- Holds a steering servo on its side on a rover's 2 mm deck, with the shaft pointing forward.
- Datum: deck top under the shaft; x rearward from the rear of the servo's ears, y to the right.
- Shaft 13.6 mm up. Case 40.4 x 20 mm, lying flat, middle at y -10.1, reaching 26.7 mm behind the ears.
- Ears: M3 x 6 screws from the front, 49.5 mm apart across and 10 mm in height about the shaft's level; ears 2.5 mm thick.
- Deck: M3 x 6 screws from below at x 11 and 23, y 14.65 and -34.85.
- Room: a post begins at x 33; the deck's edge is at y -50.
- The steering link pushes up to 150 N sideways, at full turn, 28.9 mm up and 20.5 mm ahead of the ears.
- 600 a year, dry.

The 6 mm screws leave little length for nuts behind a sheet, so the bracket itself holds the threads. I use 3 mm DC01, laser-cut, folded, tapped M3 and painted; 3 mm gives six turns of thread.

The base lies under the case, which starts 3.6 mm above the deck and so clears it by 0.6 mm. At the front, two tabs 8.8 mm wide stand up on either side of a 41.4 mm gap for the case. The link's offset twists the servo by 150 x 20.5 = 3.1 N m, or 62 N fore and aft on each tab. With a 10.6 mm lever and 13 mm³ that is about 50 MPa.

The same push tips the bracket by 4.3 N m, so the deck screws 49.5 mm apart see about 88 N a side. The left edge is folded up into a pierced wall 24 mm high. The bracket ends 29 mm behind the ears, short of the post.

CAD program (OpenSCAD, mm):

```openscad
// Servo bracket. Two tabs take the servo's ears; the outer side is folded up and pierced.

$fn = 96;
eps = 0.01;

SIDES = [-1, 1];
GROUND_CLEARANCE = 39.9;
DECK_T = 2;
FLOOR = GROUND_CLEARANCE + DECK_T;
SHEET_T = 3;  // bent steel, tapped M3
BEND_R = 1.5;
SERVO_Z = 55.5;
SERVO_CASE = [40.4, 20];
SERVO_AXIS = 10.1;
SERVO_MID = SERVO_AXIS - SERVO_CASE[0] / 2;
SERVO_HOLES = [for (a = SIDES, b = SIDES) [SERVO_MID + a * 49.5 / 2, b * 5]];
SERVO_FEET = [for (x = [11, 23], s = SIDES) [x, SERVO_MID + s * 49.5 / 2]];

SERVO_BRACKET_L = 29;
SERVO_BRACKET_H = 24;
SERVO_BRACKET_HALF = 29.5;

t = SHEET_T;
r = BEND_R;
near = SERVO_MID + SERVO_BRACKET_HALF;
far = SERVO_MID - SERVO_BRACKET_HALF;
wall = far - t - r - 1;
relief = t + r + 1;

// A rectangle with its corner at the origin rounded.
module rounded_corner(size, radius) {
    polygon([
        for (i = [0 : $fn / 4])
            let (a = 180 + i * 360 / $fn)
                [radius + radius * cos(a), radius + radius * sin(a)],
        [size[0], 0],
        size,
        [0, size[1]]
    ]);
}

// The section of a sheet with one square bend, its outer corner at the origin.
module folded(size, t, radius) {
    difference() {
        rounded_corner(size, radius + t);
        translate([t, t]) rounded_corner(size, radius);
    }
}

module sheet() {
    difference() {
        translate([0, near, 0])
            rotate([90, 0, 0])
                linear_extrude(near - far)
                    folded([SERVO_BRACKET_L, SERVO_BRACKET_H], t, r);
        translate([-relief, SERVO_MID - (SERVO_CASE[0] + 1) / 2, -eps])
            cube([2 * relief, SERVO_CASE[0] + 1, SERVO_BRACKET_H + 2 * eps]);
    }
    // the outer side, run slightly into the base
    translate([relief + 1, wall, 0])
        rotate([90, 0, 90])
            linear_extrude(SERVO_BRACKET_L - relief - 1)
                folded([far - wall + eps, SERVO_BRACKET_H], t, r);
}

module bracket() {
    difference() {
        sheet();
        for (x = [12, 23], z = [12, 19])
            translate([x, wall + t / 2, z])
                rotate([90, 0, 0])
                    cylinder(h = t + 2 * eps, r = 4 / 2, center = true);
        // M3
        for (p = SERVO_FEET)
            translate([p[0], p[1], t / 2])
                cylinder(h = t + 2 * eps, r = 3 / 2, center = true);
        for (p = SERVO_HOLES)
            translate([t / 2, p[0], SERVO_Z - FLOOR + p[1]])
                rotate([0, 90, 0])
                    cylinder(h = t + 2 * eps, r = 3 / 2, center = true);
    }
}

bracket();
```
